The front left arm of our quadcopter needs a lid that also stands on the ground. Datum: rotor axis = z, hinge toward −x, ground z = −27.

- Arm opening: 7.6 mm wide; pod radius 8.25, bulging to x = 10.9. Its edge is at z = 0 to x = −11, rises to 2.2 at −48.9 and 5.9 at −51.4, then curves toward +y between walls of radius 19 and 18 until x = −64. Pod ledges: z = 1.2. A ledge in the neck, at x = −52, carries the lid's free end: z = 7.1.
- Notches: (−8.9, ±5.4), 3.2 wide, up to z = 4.5.
- Screws: 1.4 mm, heads 2.7, into bosses ending at z = 3.7 (−35, 0) and 2.2 (9.3, 0).
- Motor: 7 mm can, z = 6, x −9.7 to −29.7; support it and let warm air out.
- Bush: 3 mm body, z 0.86 to 3.36, flange above. A 1.8 mm anvil must reach the shaft from below.

It carries a quarter of 1 N standing, and falls from 1 m. 200,000 a year.

Lid, bearing seat and leg are one ABS moulding, drawn along z, so the rotor's lower bush and the ground contact need no further pieces. The plate is 1.2 mm thick and stays 0.1 mm inside the arm's walls. It follows the rising edge up into the neck.

Two clips without barbs enter the notches and locate the lid; the screws hold it. Their heads sink into wells, and two low cradles back the motor. Two slots of 5 x 1.6 mm between the cradles let the warm air out.

The leg tapers from 6 x 9.2 mm to 3.9 x 5.8 mm at the ground. It is hollow, with walls of about 1.1 mm, because a solid root would sink and cool slowly. The boss round the bush is 5 mm across, which leaves 1 mm round the bush and clears this hollow by 0.1 mm. A boss of 5.4 mm would overhang the hollow by 0.1 mm, an undercut that catches the core as it is drawn upward. The leg stands beside the rotor axis, which leaves the 2 mm hole free for the anvil. The fall from 1 m remains to be tested.

The part in build123d (millimetres):

```python
"""Front cover B."""

import functools
import math
from build123d import *

ON = "on a curve"
SIDES = (1, -1)
WALL = 1.0
DRAFT = 1.0
RIB_DRAFT = 0.6
GAP = 0.1
RUB = 0.04  # between faces that are pressed together and slide
LEAD_IN = 0.3
CLEAR_R = 0.8
HEAD_R = 1.55
HINGE = {"front": (19.8, 21.3, 27), "rear": (18, -38.5, 8)}  # x, y, height of the beam's underside
KNUCKLE = {"front": (-69.3, -10), "rear": (-67, -4.9)}
NECK_RADII = {"front": (18, 19), "rear": (14, 16)}
ARM_HALF = 4.8
KNUCKLE_R = 4.6
KNUCKLE_TOP = 12.9
NECK_Z, NECK_TOP = 5.9, 14.2
RAMP = {"front": (-51.4, -47.4), "rear": (-54.2, -50.4)}  # where the neck deepens into the beam; the front one stands 3 further out to clear the folded rear hub
KEEL, KEEL_FROM = {"front": 2.2, "rear": 0}, -11  # the front beam's underside rises from the pod to the ramp, so that the folded rear blades lie free under it
CREASE_OUTER, CREASE_INNER, PEAK, BEAM_END = (-54.8, ARM_HALF, NECK_TOP), (-49.8, -ARM_HALF, NECK_TOP), (-46.6, -ARM_HALF, 15.3), (-9, 0, 11.9)
POD_R = 9.25
POD_TOP = 12.8
CAP_R = 8.2
CAP_TOP = 14.2
DISH_Z = 13.6
BUSH_BOSS_R = 2.5  # stays clear of the leg's hollow, whose core is drawn upward past it
ANVIL_R = 1
BULGE_X, BULGE_R, BULGE_TOP, GUARD_SEAT = 4.4, 7.5, 7.4, (10.9, 2.5, 3.4)
CLIP_AT, CLIP_R, CLIP_TOP = (-8.9, 5.4), 1.5, 4.4
COVER_T = 1.2
COVER_SCREWS = [(-35, 0), (9.3, 0)]
COVER_VENTS, COVER_VENT = (-15.5, -22.3), (5, 1.6)  # the cooling air leaves under the motor
LEG_AT, LEG_ROOT, LEG_TIP, LEG_R = (4.5, -1.8), (6, 9.2), (3.9, 5.8), 1.85
NUB_R, NUB_H, NUB_LOW = 2.4, 3, 0.5
MOTOR_D = 7
MOTOR_Z = 6
CRADLES = (-10.2, -27.6)
CRADLE_T = 1.2
CROWN_HUB_Z = (4.6, 9.3)
COLLAR_H = 0.7
BUSH_D = 3
BUSH_L = 2.5
BUSH_FLANGE_H = 0.5
BUSH_CRUSH = 0.06
COVER_SEAT = COVER_T + WALL
LOWER_BUSH_Z = CROWN_HUB_Z[0] - COLLAR_H - RUB
LOW = (Align.CENTER, Align.CENTER, Align.MIN)


def tan(degrees):
    return math.tan(math.radians(degrees))


def polar(r, degrees, centre=(0, 0)):
    return centre[0] + r * math.cos(math.radians(degrees)), centre[1] + r * math.sin(math.radians(degrees))


def inset(points, by):
    """An anticlockwise outline with each side moved inward."""
    moved = []
    for before, p, after in zip(points[-1:] + points, points, points[1:] + points[:1]):
        a, b = (Vector(u[1] - v[1], v[0] - u[0]).normalized() for u, v in ((before, p), (p, after)))
        step = (a + b) * (by / (1 + a.dot(b)))
        moved.append((p[0] + step.X, p[1] + step.Y, *p[2:]))
    return moved


def outline(points, plane=Plane.XY):
    """A sketch through corners and curve points."""
    start = next(k for k, p in enumerate(points) if ON not in p)
    points = points[start:] + points[:start + 1]
    with BuildSketch(plane) as sketch:
        with BuildLine():
            run = [points[0]]
            for p in points[1:]:
                run.append(p[:2])
                if ON not in p:
                    {2: Line, 3: ThreePointArc}.get(len(run), Spline)(*run)
                    run = [p]
        make_face()
    return sketch.sketch


def level(z):
    return Plane.XY.offset(z)


def block(points, z0, z1, draft=0.0, mode=Mode.ADD):
    """An outline drawn at z0 and extruded to z1, narrowing by the draft."""
    return loft([outline(points, level(z0)), outline(inset(points, abs(z1 - z0) * tan(draft)), level(z1))], ruled=True, mode=mode)


def rib(x0, x1, y0, y1, z0, z1, draft=RIB_DRAFT, mode=Mode.ADD):
    (x0, x1), (y0, y1) = sorted((x0, x1)), sorted((y0, y1))
    return block([(x0, y0), (x1, y0), (x1, y1), (x0, y1)], z0, z1, draft, mode)


def posts(places, r, z0, z1, draft=RIB_DRAFT, mode=Mode.ADD):
    """Round posts or holes of radius r at z0, narrowing toward z1."""
    ends = (r, r - abs(z1 - z0) * tan(draft))[::1 if z1 > z0 else -1]
    with Locations(*[(x, y, min(z0, z1)) for x, y in places]):
        return Cone(*ends, abs(z1 - z0), align=LOW, mode=mode) if draft else Cylinder(r, abs(z1 - z0), align=LOW, mode=mode)


def holes(places, r, z0, z1, draft=0.0):
    return posts(places, r, z0, z1, draft, Mode.SUBTRACT)


def lead_ins(places, r, z, way, size=LEAD_IN):
    """Chamfers at the mouths, at height z, of holes that run up (1) or down (-1) from there."""
    return holes(places, r + size, z, z + way * (size + GAP), 45)


def across(points, x0, x1, mode=Mode.ADD):
    """A (y, z) profile extruded along x."""
    return extrude(outline(points, Plane.YZ.offset(x0)), x1 - x0, dir=(1, 0, 0), mode=mode)


def sideways(points, y0, y1, mode=Mode.ADD):
    """An (x, z) profile extruded along y."""
    return extrude(outline(points, Plane.XZ.offset(-y0)), y1 - y0, dir=(0, 1, 0), mode=mode)


ROTOR = (0, 0)


def neck_arcs(end):
    """The neck's hollow edge and its bulging edge, tangent to knuckle and beam: centre, radius and the angle at the knuckle."""
    (x, y), arcs = KNUCKLE[end], []
    for way, radius in zip((-1, 1), NECK_RADII[end]):
        rise = way * ARM_HALF - radius - y
        run = math.sqrt((radius - way * KNUCKLE_R) ** 2 - rise ** 2)
        arcs.append(((x + run, y + rise), radius, math.degrees(math.atan2(-rise, -run))))
    return arcs


def neck_edges(end, by=0.0):
    return [[polar(radius - way * by, a, centre) for a in (start, (start + 90) / 2, 90)] for way, (centre, radius, start) in zip((-1, 1), neck_arcs(end))]


def arm_plan(end, by, z):
    inner, outer = neck_edges(end, by)
    points = [inner[0], (*inner[1], ON), inner[2], (0, inner[2][1]), (0, outer[2][1]), outer[2], (*outer[1], ON), outer[0], (*polar(KNUCKLE_R - by, 240, KNUCKLE[end]), ON)]
    return outline(points, level(z))


def under_plane(a, b, c, by):
    normal = (Vector(b) - Vector(a)).cross(Vector(c) - Vector(a)).normalized()
    return Plane(Vector(a), z_dir=normal if normal.Z > 0 else -normal).offset(-by)


@functools.cache
def arm_skin(end, by=0.0):
    """Beam, neck and pod as one body, its faces moved in by `by`; it reaches below the arm's lower edge."""
    low, high, fall = -1, 17, tan(DRAFT)
    with BuildPart() as step:
        rib(-80, -30, -20, 10, NECK_TOP - by, high + 1, 0)
        split(bisect_by=under_plane(CREASE_OUTER, CREASE_INNER, PEAK, by), keep=Keep.TOP)
    with BuildPart() as skin:
        loft([arm_plan(end, by + z * fall, z) for z in (low, high)], ruled=True)
        split(bisect_by=under_plane(Vector(CREASE_OUTER) + Vector(0, 0, GAP), PEAK, BEAM_END, by), keep=Keep.BOTTOM)
        add(step.part, mode=Mode.SUBTRACT)
        holes([KNUCKLE[end]], KNUCKLE_R + 2 * GAP + by, high, KNUCKLE_TOP - by)
        posts([ROTOR], POD_R - by + fall, low, POD_TOP - by, DRAFT)
        posts([ROTOR], CAP_R - by, POD_TOP - by, (DISH_Z if by else CAP_TOP) - by, 4)
        posts([(BULGE_X, 0)], BULGE_R - by + fall, low, BULGE_TOP - by, DRAFT)
        back, half, floor = GUARD_SEAT
        rib(back - by, back + 3, -half - by, half + by, BULGE_TOP + GAP, floor - by, DRAFT, Mode.SUBTRACT)
    return skin.part


def ramp_foot(end):
    top, foot = RAMP[end]
    return foot + (top - foot) * KEEL[end] / NECK_Z


def under_arm(end, rise=0.0):
    """All that lies below the arm's lower edge, raised by `rise`."""
    top, foot = (x + rise * tan(30) for x in (RAMP[end][0], ramp_foot(end)))
    with BuildPart() as below:
        sideways([(-110, -70), (50, -70), (50, rise), (KEEL_FROM, rise), (foot, KEEL[end] + rise), (top, NECK_Z + rise), (-110, NECK_Z + rise)], -50, 50)
    return below.part


def cover_screws(end):
    """Each screw's place, and how far the rising underside lifts its seat."""
    return [((x, y), round(KEEL[end] * max(0, (KEEL_FROM - x + HEAD_R) / (KEEL_FROM - ramp_foot(end))), 1)) for x, y in COVER_SCREWS]


def clips(grow, z0, z1):
    """The cover's two clips at the root of the pod, or their notches."""
    # they locate the cover and have no barbs, since its screws hold it
    (x, y), r = CLIP_AT, CLIP_R + grow
    with BuildPart() as both:
        for s in SIDES:
            shape = [(x - s * r, s * (y - 1.75 - grow)), (x + s * r, s * (y - 1.75 - grow)), (x + s * r, s * y), (x, s * (y + r), ON), (x - s * r, s * y)]
            extrude(outline(shape, level(z0)), z1 - z0, taper=RIB_DRAFT)
    return both.part


def cradle(x, r, z0, z1, half, pinch=0.0):
    """A rib across the arm with a U-shaped seat for the motor; its flanks stand `pinch` closer than the can is wide."""
    way, r = math.copysign(1, z0 - z1), r - pinch / 2
    z = MOTOR_Z + way * pinch / 2
    with BuildPart() as seat:
        rib(x - CRADLE_T / 2, x + CRADLE_T / 2, -half, half, z0, z1)
        across([(-r, z - way * r), (r, z - way * r), (r, z), (0, z + way * r, ON), (-r, z)], x - CRADLE_T, x + CRADLE_T, Mode.SUBTRACT)
    return seat.part


def bush_seat(z0, z1):
    """A bore with three flats, which the bush crushes as it goes in; the gear keeps its flange on the seat."""
    with BuildSketch(level(z0)) as seat:
        Circle((BUSH_D + RUB) / 2)
        RegularPolygon((BUSH_D - BUSH_CRUSH) / 2, 3, major_radius=False, mode=Mode.INTERSECT)
    extrude(seat.sketch, z1 - z0, mode=Mode.SUBTRACT)
    lead_ins([ROTOR], BUSH_D / 2, z0, math.copysign(1, z1 - z0), LEAD_IN - GAP)


def leg(top, foot, by=0.0):
    """The front leg between two heights, its sides moved in by `by`."""
    (w, l), (dw, dl) = (size - 2 * by for size in LEG_ROOT), ((root - tip) / 2 for root, tip in zip(LEG_ROOT, LEG_TIP))
    with BuildPart() as body:
        with Locations((*LEG_AT, (top + foot) / 2)):
            Wedge(w, top - foot, l, dw, dl, w - dw, l - dl, rotation=(-90, 0, 0))
        fillet(body.edges().sort_by(SortBy.LENGTH)[-4:], LEG_R - by)
    return body.part


def head_wells(end, grow=0.0):
    """The wells that sink the cover's screws; the one under the pod is open to the cover's edge."""
    r = HEAD_R + grow
    with BuildPart() as wells:
        for at, lift in cover_screws(end):
            posts([at], r, -1, COVER_T + lift, 0)
        rib(COVER_SCREWS[1][0], BULGE_X + BULGE_R, -r, r, -1, COVER_T, 0)
    return wells.part


@functools.cache
def arm_cover(end):
    """The lid under the arm, with the lower bush's seat and the motor's cradles; with a leg in front, a nub behind."""
    seat, floor = LOWER_BUSH_Z - BUSH_FLANGE_H, -HINGE[end][2]
    with BuildPart() as plate:
        add(under_arm(end, COVER_T))
        for at, lift in cover_screws(end):
            posts([at], HEAD_R + WALL, COVER_T, COVER_SEAT + lift, 0)
    with BuildPart() as cover:
        add(arm_skin(end, WALL + GAP))
        add(plate.part, mode=Mode.INTERSECT)
        add(under_arm(end), mode=Mode.SUBTRACT)
        rib(-80, KNUCKLE[end][0] + KNUCKLE_R + 1.5, -20, 10, 0, NECK_TOP, 0, Mode.SUBTRACT)
        add(clips(0, 0, CLIP_TOP))
        posts([ROTOR], BUSH_BOSS_R, COVER_T, seat, 0)
        for x in CRADLES:
            add(cradle(x, (MOTOR_D + RUB) / 2, COVER_T, MOTOR_Z - 2, 3.4))
        if end == "front":
            add(leg(0, floor))
            chamfer(cover.edges().group_by(Axis.Z)[0], 0.4)
            add(leg(COVER_T, floor + 1.5, WALL + GAP), mode=Mode.SUBTRACT)
            posts([ROTOR], NUB_R, 0, -NUB_LOW, 10)
        else:
            posts([ROTOR], NUB_R, 0, -NUB_H, 6)
        bush_seat(seat, seat - BUSH_L)
        holes([ROTOR], ANVIL_R, seat, -NUB_H)
        add(head_wells(end), mode=Mode.SUBTRACT)
        holes(COVER_SCREWS, CLEAR_R, COVER_T, COVER_SEAT + KEEL[end])
        with BuildSketch():
            with Locations(*[(x, 0) for x in COVER_VENTS]):
                Rectangle(*COVER_VENT)
        extrude(amount=COVER_T + KEEL[end], mode=Mode.SUBTRACT)
    return cover.part


shape = arm_cover("front")
hand = -1

with BuildPart() as piece:
    add(shape)
    if hand < 0:
        mirror(about=Plane.XZ, mode=Mode.REPLACE)

result = piece.part
```
